A removable shelf carries 4 kg of bottles and dishes in a clear dry cabinet, and air must rise through it. Measured from the back wall and the centreline, the side walls are at ±143 mm and the closed door is 278 mm forward. Four studs, 9 mm across and 10 mm long, hold it: two stand out from the side walls, 264 mm forward, and two from the back wall at ±132 mm. A jar dragged forward must not pull the shelf off its rear studs, yet the user takes it out by hand for washing in water and detergent. Someone will sooner or later put it in turned round. We need 2,000 a year.

The shelf needs lugs, ribs and a hundred holes, so it is moulded, in clear acrylic. It measures 283 × 274 × 6 mm, which leaves 1.5 mm at each side.

Holes of 13 mm at 24 mm pitch let air through. On a line of holes 144 mm of width remains, and 4 kg stresses it to 40 × 266 / 8 / 864 = 1.5 MPa.

Lugs 6 mm deep hang 1 mm behind the front studs and stop a forward drag. Raising the front frees them. There are lugs at both ends, so the shelf works either way round.

Laid in a quarter turn round, it could shift 6 mm sideways and drop off a stud. Two ribs, 3 mm deep, then catch the side studs' tips after 1 mm. The door will not shut on a shelf laid that way, which shows the mistake.

The model, in FreeCAD:

```python
"""Shelf.

The origin is the middle of the shelf's underside, with z up and y toward the back wall, which lies at y = 138.
BACK_Y, FRONT_STUD_Y and SHELF_Y count backward from the closed door's outer face.
"""

import math

import FreeCAD as App
import Part
from FreeCAD import Vector

DEPTH = 300
WALL = 3
DRAFT = 0.5
PANEL_T, PANEL_X = 5, 143
BACK_Y = DEPTH - WALL - PANEL_T
STUD_D = 9
STUD_L = 10
FRONT_STUD_Y = 28
SHELF_W, SHELF_D, SHELF_T, SHELF_HOLE, SHELF_PITCH, SHELF_ROWS = 283, 274, 6, 13, 24, 10
SHELF_PLAY, LUG_X, LUG_W, LUG_T, LUG_H, SHELF_RIB = 1, 133, 12, 3, 6, (248, 3)
SHELF_Y = BACK_Y - SHELF_PLAY - SHELF_D / 2


def rounded_rectangle(width, depth, radius, z):
    """Wire of a rectangle with round corners, centred on the z axis."""
    x, y = width / 2 - radius, depth / 2 - radius
    corners = [(x, y, 0), (-x, y, 90), (-x, -y, 180), (x, -y, 270)]
    arcs = []
    for cx, cy, start in corners:
        points = []
        for angle in (start, start + 45, start + 90):
            a = math.radians(angle)
            points.append(Vector(cx + radius * math.cos(a), cy + radius * math.sin(a), z))
        arcs.append(points)
    edges = []
    for i, points in enumerate(arcs):
        edges.append(Part.Arc(*points).toShape())
        edges.append(Part.LineSegment(points[2], arcs[(i + 1) % 4][0]).toShape())
    return Part.Wire(edges)


def drafted_block(width, depth, radius, height):
    """Rounded block from z = 0 to height, narrowing away from z = 0."""
    inset = abs(height) * math.tan(math.radians(2 * DRAFT))
    base = rounded_rectangle(width, depth, radius, 0)
    end = rounded_rectangle(width - 2 * inset, depth - 2 * inset, radius - inset, height)
    return Part.makeLoft([base, end], True, True)


shelf = drafted_block(SHELF_W, SHELF_D, 3, SHELF_T)

grid = [(i - (SHELF_ROWS - 1) / 2) * SHELF_PITCH for i in range(SHELF_ROWS)]
holes = [
    Part.makeCone(SHELF_HOLE / 2, SHELF_HOLE / 2 + 0.1, SHELF_T, Vector(x, y, 0))
    for x in grid
    for y in grid
]
shelf = shelf.cut(holes)

behind = SHELF_Y - FRONT_STUD_Y - STUD_D / 2 - SHELF_PLAY
lug = drafted_block(LUG_W, LUG_T, 1, -LUG_H)
lug_y = behind - LUG_T / 2
lugs = [lug.translated(Vector(x, y, 0)) for x in (-LUG_X, LUG_X) for y in (-lug_y, lug_y)]  # lugs hang behind the front studs, either way round

between = PANEL_X - STUD_L - SHELF_PLAY
rib = drafted_block(SHELF_RIB[0], LUG_T, 1, -SHELF_RIB[1])
rib_y = between - LUG_T / 2
ribs = [rib.translated(Vector(0, y, 0)) for y in (-rib_y, rib_y)]  # ribs centre it between the studs if it is laid in crosswise

result = shelf.multiFuse(lugs + ribs)
Part.show(result)
```
